Four legs carry a 26 kg spraying drone on its skids. Distances are along the leg from its lower end.

- Lower fitting: 16.1 mm bore, covers 0 to 17, with a 3.4 mm cross hole at 9 that runs across the machine.
- Upper fitting: 16.1 mm bore, covers 406 to 432, with a 3.4 mm cross hole at 420 that runs fore and aft.
- The leg leans 19.5° from vertical. The ground's force acts on the skid's axis, 10 mm below the lower end.
- It must spring back from a level landing at 1 m/s on all four legs, with the rotors still carrying the weight.
- A clamp for the tank grips it at about 293.
- Stubble, mud and fertiliser; low mass.
- 1,200 a year, plus spares.

The landing brings ½ × 26 × 1² = 13 J, or 3.25 J for each leg to store by bending. The fittings call for a 16 mm tube, and I try a 1 mm wall: second moment 1,331 mm⁴, section modulus 166 mm³. Over the 416 mm from the skid to the upper fitting's mouth, with the tank's clamp left out of the sum, 3.25 J raises the moment there to 67 N m. That is 400 MPa.

This settles the alloy. 6061-T6 yields at about 276 MPa and would stay bent; 7075-T6 yields at about 500 and springs back. A landing on one skid doubles the energy in its legs and would still bend them.

The leg is sawn to 432 mm, cross drilled in a jig and anodised black. Its two 3.4 mm holes are at right angles to each other, as the fittings need. Both lie inside the fittings, so no hole weakens the section with the most stress.

The part in CadQuery (millimetres):

```python
"""Leg."""

import math
import cadquery as cq

M3_CLEAR = 3.4
cos = lambda a: math.cos(math.radians(a))
ARM_Z = 466
PLATE_T = 2
HUB_GAP = 40
FLOOR_Z = ARM_Z - HUB_GAP / 2
UNDER_Z = FLOOR_Z - PLATE_T
LEG_D, LEG_WALL = 16, 1
SPLAY = 19.5
PAD_D = 35
SKID_Z = PAD_D / 2
LEG_REACH = (UNDER_Z - SKID_Z) / cos(SPLAY)
LEG_SOCKET_SEAT = 10
LEG_SOCKET_BOLT = 22
TEE_SEAT = 10
TEE_BOLT = 19
LEG_L = LEG_REACH - TEE_SEAT - LEG_SOCKET_SEAT
LEG_HOLES = [(TEE_BOLT - TEE_SEAT, 90), (LEG_REACH - TEE_SEAT - LEG_SOCKET_BOLT, 0)]
d = LEG_D
wall = LEG_WALL
length = LEG_L
holes = LEG_HOLES
size = M3_CLEAR

result = cq.Workplane("XY").circle(d / 2).circle(d / 2 - wall).extrude(length)
for z, turn in holes:
    drill = (
        cq.Workplane("XZ")
        .circle(size / 2)
        .extrude(d / 2 + 1, both=True)
        .rotate((0, 0, 0), (0, 0, 1), turn)
        .translate((0, 0, z))
    )
    result = result.cut(drill)
```
